Carrier for one half of a scrubbing roller on a pool robot; 80,000 a year.
- Datum, mm: along the roller's axis from the robot's middle plane. The other half begins on the far side of that plane.
- An 8 mm steel axle runs through both halves, which turn independently.
- Outer support: a plain bush, bore 16, from 155 to 167, with a 24 mm flange facing the roller.
- A 12-tooth pinion, root diameter 20.6, drives the core. Its hub lies from 169 to 175.5 and is held by a clip on the axle.
- Worst torque, with the brush jammed: 2.7 N m. Normal speed 140 rpm.
- A rubber brush sleeve, slit lengthwise and 56 across its root, covers the roller to 149.5. Owners change it by hand, and it mustn't slip round. Its inside follows the core.
- The inside takes a foam filling and must flood. An end cap will follow the core's mouth.

One moulding joins tube, journal and drive. Glass-filled polypropylene takes up almost no water, so the journal keeps its size: 15.88 mm at its shoulder, drafted to 15.63 mm at the far end of the 16 mm bush. The play there grows from 0.12 to 0.37 mm, so it bears mostly near the bush's flange.

The tube is 46 mm across at its outer end, with a 2.5 mm wall, and widens toward the middle by 0.6° a side so that one long core can be drawn. That end stays open for the foam.

Six dovetail keys, 2 mm high, run along the outside. The slit sleeve buttons over them by hand, and they carry the torque. A 58 mm flange stops the sleeve at the middle.

Beyond the journal a hexagon 12.4 mm across flats drives the pinion. At 2.7 N m, taken as a 12.4 mm tube with an 8.4 mm bore, it sees 2,700 x 6.2 / 1,832 = 9 MPa in shear.

The bore guides the axle only at the outer end. Three 4 mm holes in the end wall flood the tube.

CAD program (build123d, mm):

```python
"""Roller core."""

import math
from build123d import *

DRAFT = 0.7
PINION_Y = 169
PINION_WIDTH = 10.5
PINION_RECESS = 4
BRUSH_ROOT_R = 28
CORE_D, CORE_START, CORE_END, CORE_WALL, CORE_KEYS, KEY_HEIGHT = 46, 2.7, 150, 2.5, 6, 2
FLOOD_D = 4
FLOOD_R = 17
JOURNAL_D = 16
JOURNAL_Y = 155
HEXAGON = 12.4
AXLE_D = 8
AXLE_HALF = 178.5


def lean(height, angle=DRAFT):
    return abs(height) * math.tan(math.radians(angle))


def polar(r, angle, about=(0, 0)):
    return about[0] + r * math.cos(math.radians(angle)), about[1] + r * math.sin(math.radians(angle))


def pin(d, z0, z1):
    """A plain cylinder along Z."""
    return Solid.make_cylinder(d / 2, abs(z1 - z0), Plane.XY.offset(min(z0, z1)))


def section(points):
    """Half of a round piece, as (radius, height); a third size rounds that corner."""
    face = Face(Wire.make_polygon([(r, 0, z) for r, z, *_ in points]))
    for r, z, rounding in (point for point in points if len(point) == 3):
        face = face.fillet_2d(rounding, [face.vertices().sort_by_distance((r, 0, z))[0]])
    return face


def toothed(count, root, tip, foot, land, z):
    """A wheel's outline with straight-sided teeth, foot and land wide."""
    edges = []
    for k in range(count):
        turn = 360 * k / count
        corners = [Vector(*polar(r, turn + way * math.degrees(width / 2 / r)), z) for r, width, way in ((root, foot, -1), (tip, land, -1), (tip, land, 1), (root, foot, 1))]
        edges += [Edge.make_line(a, b) for a, b in zip(corners, corners[1:])]
        edges.append(Edge.make_three_point_arc(corners[-1], (*polar(root, turn + 180 / count), z), (*polar(root, turn + 360 / count - math.degrees(foot / 2 / root)), z)))
    return Wire(edges)


def core_form(grow, end):
    """The roller's tapered tube with its dovetail keys."""
    return Solid.make_loft([toothed(CORE_KEYS, r + grow, r + grow + KEY_HEIGHT, 2 + 2 * d + 2 * grow, 3.6 + 2 * d + 2 * grow, z) for z in (CORE_START + 2.5, end) for d in [lean(CORE_END - z, 0.8)] for r in [CORE_D / 2 + lean(CORE_END - z, 0.6)]], True)


CORE_MOUTH = CORE_D / 2 - CORE_WALL + lean(CORE_END - CORE_START, 0.6)

r, journal, shoulder = CORE_D / 2, JOURNAL_D / 2 - 0.06, JOURNAL_Y - 0.3
with BuildPart() as core:
    add([core_form(0, CORE_END), pin(2 * BRUSH_ROOT_R + 2, CORE_START, CORE_START + 2.5)])
    revolve(section([(0, CORE_END), (journal + 2.6, CORE_END), (journal + 2.5, shoulder), (journal, shoulder), (journal - 0.14, PINION_Y - 0.5), (journal - 0.55, PINION_Y), (0, PINION_Y)]), Axis.Z)
    with BuildSketch(Plane.XY.offset(PINION_Y)):
        RegularPolygon(HEXAGON / 2, 6, major_radius=False)
    extrude(amount=PINION_WIDTH - PINION_RECESS - 0.1, taper=0.6)
    revolve(section([(0, CORE_START), (CORE_MOUTH, CORE_START), (r - CORE_WALL, CORE_END - CORE_WALL), (7.3, CORE_END - CORE_WALL), (7.2, shoulder - 3), (AXLE_D / 2 + 0.35, shoulder - 2), (AXLE_D / 2 + 0.1, AXLE_HALF), (0, AXLE_HALF)]), Axis.Z, mode=Mode.SUBTRACT)
    with PolarLocations(FLOOD_R, 3):
        add(pin(FLOOD_D, CORE_END - CORE_WALL, CORE_END), mode=Mode.SUBTRACT)

result = core.part
```
